A robot arm's four motor cables start at sockets behind its base. This box carries the sockets and leads the cables into the base. Heights are above the bench; sideways sizes are from the middle, seen from behind.

- Base: flat rear face up to 54 mm high, with an arch 56 wide and 35 high. Two M4 threads at ±24, height 47, for M4x20 screws.
- Four sockets: body Ø20, reaching 8 mm behind the mounting face; 25 mm square flange, 3 thick; four M2.5x8 screws on a 19.8 mm square.
- Cable clamp, 10 thick, held to the box's front by two M4x20 screws at ±12, height 8.
- Cables pass the clamp at height 26: Ø5 at -12, Ø6.5 at -4 and +4, Ø6 at +12.
- No bend under three cable diameters.
- Dry room, carton dust. 200 a year.

The cables' bends size this box. I mill it from aluminium plate, 100 x 50 x 40 mm and open toward the arch; 200 a year don't pay for a mould.

Two sockets sit on the back at ±19. Their Ø6.5 cables shift 15 mm sideways over 32 mm, which gives two arcs of R20.8, above the 19.5 allowed. The other two sit on the ends, 18 mm behind the open face. A quarter bend of R18 then ends at the clamp, just three diameters of the Ø6 cable.

Back and end walls are 5 mm, all of which the M2.5 screws use. The floor is 10 mm thick for the clamp's M4 threads. The top is 12 mm, so the mounting screws run inside it, sunk until 12 mm of grip remains. The room's R7.5 corners let a stout cutter reach 35 mm deep.

The part in CadQuery (millimetres):

```python
"""Connector box. Its open side, z = 0, lies over the base's rear arch; y = 0 is its underside, 3 mm above the bench."""

import math
import cadquery as cq


def square(pitch, about=(0, 0)):
    return [(about[0] + i * pitch / 2, about[1] + j * pitch / 2) for i, j in ((1, 1), (-1, 1), (-1, -1), (1, -1))]


PITCH = {2.5: 0.45, 3: 0.5, 4: 0.7, 5: 0.8, 6: 1, 8: 1.25, 25: 1.5}  # M25 is a fine thread
TAP_DRILL = {2.5: 2.05, 3: 2.5, 4: 3.3, 5: 4.2, 6: 5, 8: 6.8}
CLEARANCE = {2.5: 2.9, 3: 3.4, 4: 4.5, 5: 5.5, 6: 6.6, 8: 9}
COUNTERBORE = {2.5: 5, 3: 6, 4: 8, 6: 11, 8: 16}
DRILL_POINT = 140
RUN_OUT = 2.5  # pitches that the drill goes past a blind thread


def tapped(size, depth):
    r = TAP_DRILL[size] / 2
    drilled = depth + RUN_OUT * PITCH[size]
    point = r / math.tan(math.radians(DRILL_POINT / 2))
    half = [(0, 0), (size / 2, 0), (size / 2, depth), (r, depth), (r, drilled), (0, drilled + point)]
    return cq.Workplane("XZ").polyline(half).close().revolve(360, (0, 0), (0, 1))


LEAD = 0.5
PANEL_W = 100
PANEL_H = 50
PANEL_T = 40
PANEL_WALL, PANEL_ROOM, PANEL_ROOM_R, PANEL_GRIP = 5, (10, 38), 7.5, 12
PANEL_SCREWS = [(-24, 44), (24, 44)]
INLET_D = 20
INLET_PITCH = 19.8
INLET_X, INLET_Y, INLET_END_Z = 19, 23, 18
INLETS = [(s * INLET_X, INLET_Y) for s in (1, -1)]
CLAMP_SCREWS = [(s * 12, PANEL_ROOM[0] / 2) for s in (-1, 1)]

panel = (
    cq.Workplane("XY")
    .box(PANEL_W, PANEL_H, PANEL_T, centered=(True, False, False))
    .edges("|Z").fillet(3)
    .faces(">Z").edges().chamfer(LEAD)
)

room = (
    cq.Workplane("XY", origin=(0, PANEL_ROOM[0], 0))
    .box(PANEL_W - 2 * PANEL_WALL, PANEL_ROOM[1] - PANEL_ROOM[0], PANEL_T - PANEL_WALL, centered=(True, False, False))
    .edges("|Z").fillet(PANEL_ROOM_R)
)
panel = panel.cut(room)

# The screws' holes, then the way through the wall and the flange's four threads for each socket on top
panel = (
    panel.faces(">Z").workplane(origin=(0, 0, PANEL_T))
    .pushPoints(PANEL_SCREWS).cboreHole(CLEARANCE[4], COUNTERBORE[4], PANEL_T - PANEL_GRIP)
    .pushPoints(INLETS).hole(INLET_D, PANEL_WALL)
    .pushPoints([p for inlet in INLETS for p in square(INLET_PITCH, inlet)]).hole(2.5, PANEL_WALL)
)

# The sockets in the two ends lie on one axis
end_inlets = (
    cq.Workplane("YZ")
    .center(INLET_Y, INLET_END_Z)
    .circle(INLET_D / 2)
    .pushPoints(square(INLET_PITCH)).circle(2.5 / 2)
    .extrude(PANEL_W / 2, both=True)
)
panel = panel.cut(end_inlets)

clamp_hole = tapped(4, 12)
for x, y in CLAMP_SCREWS:
    panel = panel.cut(clamp_hole.translate((x, y, 0)))

result = panel
```
